Two plates, one each side, hang a 3,000 kg vehicle from a subsea latch. Each carries 14.7 kN, and 29.4 at proof.

Datum is the centre of the vehicle's lower lifting pin, 20 mm across, which takes the load. A second pin of the same size sits 64 above. The latch's legs lie flat against the plate from 110 upward and are 118 wide, with a 54 mm gap in their middle. Four M10 bolts hold them, 86 apart across and 43 in height, centred 153 above the datum. The plate mustn't be wider than the legs or rise past 200, where a ring comes down.

A hydraulic hose with a 17 mm hexagon end must leave through one of the plates, out of the gap between the legs, with room to bend. The plates should be interchangeable. Seawater, and 40 a year.

For a flat part in seawater, at forty a year, laser-cut 316 plate is the cheap way. The holes and chamfers are milled afterwards, because the pins need clean bores.

The thickness is 12 mm. The pin holes are 22 across with 1.5 chamfers to lead the pins in, which leaves 9 mm to bear: 14.7 kN / (20 × 9) = 82 MPa, or 163 at proof, below the yield of about 205. The tip has a 32 mm radius round the lower hole, leaving 46 × 12 mm beside it, at 27 MPa.

From the tip the plate widens to 118, as wide as the legs, and ends 196 above the datum.

A window of 52 × 63 lies over the gap between the legs and lets the hose out. Level with the lower bolts, 45 × 12 mm remain, at 27 MPa. Both plates have the window, so either fits either side.

The part in FreeCAD (millimetres):

```python
"""Lift plate. Flat in XY, with its tip at the origin."""

from math import acos, atan2, degrees, hypot, radians, sin, tan

import FreeCAD as App
import Part
from FreeCAD import Vector

LEG_X = 118
PLATE_H, PLATE_T, PLATE_TIP_R, PLATE_TOP_R, PLATE_SHOULDER_R, PLATE_CHAMFER = 228, 12, 32, 11, 30, 0.8
LIFT_HOLE_D, LIFT_HOLE_PITCH, LIFT_HOLE_CHAMFER = 22, 64, 1.5
PLATE_WINDOW_W, PLATE_WINDOW_H, PLATE_WINDOW_Z, PLATE_WINDOW_R = 52, 63, 175, 10
LAP = 86
BOLT_HOLE_D = 10.5
BOLT_X = 86
BOLT_Z = 43


def touch_angle(point, radius, side):
    """The angle at which a line from the point touches a circle about the origin."""
    return degrees(atan2(point[1], point[0]) + side * acos(radius / hypot(*point)))


SHOULDER_Z = PLATE_TIP_R + LIFT_HOLE_PITCH
TAPER_ANGLE = touch_angle((LEG_X / 2, LIFT_HOLE_PITCH), PLATE_TIP_R, -1)
PLATE_OUTLINE = [(0, PLATE_TIP_R + PLATE_TIP_R / sin(radians(TAPER_ANGLE)), PLATE_TIP_R), (LEG_X / 2, SHOULDER_Z, PLATE_SHOULDER_R), (LEG_X / 2, PLATE_H, PLATE_TOP_R),
                 (-LEG_X / 2, PLATE_H, PLATE_TOP_R), (-LEG_X / 2, SHOULDER_Z, PLATE_SHOULDER_R)]
PLATE_WINDOW = [(x * PLATE_WINDOW_W / 2, PLATE_WINDOW_Z + z * PLATE_WINDOW_H / 2, PLATE_WINDOW_R)
                for x, z in ((-1, -1), (1, -1), (1, 1), (-1, 1))]
LIFT_HOLES = [(0, PLATE_TIP_R), (0, SHOULDER_Z)]
BOLTS = [(x * BOLT_X / 2, z * BOLT_Z / 2) for x in (-1, 1) for z in (1, -1)]


def outline(corners):
    """A face through the corners; a corner's third figure rounds it."""
    points = [Vector(u, v, 0) for u, v, radius in corners]
    arcs = []
    for i, (u, v, radius) in enumerate(corners):
        corner = points[i]
        to_last = (points[i - 1] - corner).normalize()
        to_next = (points[(i + 1) % len(points)] - corner).normalize()
        half_angle = to_last.getAngle(to_next) / 2
        setback = radius / tan(half_angle)
        middle = corner + (to_last + to_next).normalize() * (radius / sin(half_angle) - radius)
        arcs.append(Part.Arc(corner + to_last * setback, middle, corner + to_next * setback))
    edges = []
    for arc, following in zip(arcs, arcs[1:] + arcs[:1]):
        edges.append(arc.toShape())
        edges.append(Part.LineSegment(arc.EndPoint, following.StartPoint).toShape())
    return Part.Face(Part.Wire(edges))


plate = outline(PLATE_OUTLINE).extrude(Vector(0, 0, PLATE_T))
plate = plate.cut(outline(PLATE_WINDOW).extrude(Vector(0, 0, PLATE_T)))
# every edge of the top and bottom faces
plate = plate.makeChamfer(PLATE_CHAMFER, [e for e in plate.Edges if e.BoundBox.ZLength < PLATE_T / 2])

plate = plate.cut([Part.makeCylinder(LIFT_HOLE_D / 2, PLATE_T + 2, Vector(x, y, -1)) for x, y in LIFT_HOLES])
# the lift holes' rims are the only full circles
plate = plate.makeChamfer(LIFT_HOLE_CHAMFER, [e for e in plate.Edges if len(e.Vertexes) == 1])

plate = plate.cut([Part.makeCylinder(BOLT_HOLE_D / 2, PLATE_T + 2, Vector(x, PLATE_H - LAP / 2 + y, -1))
                   for x, y in BOLTS])

result = plate
Part.show(result)
```
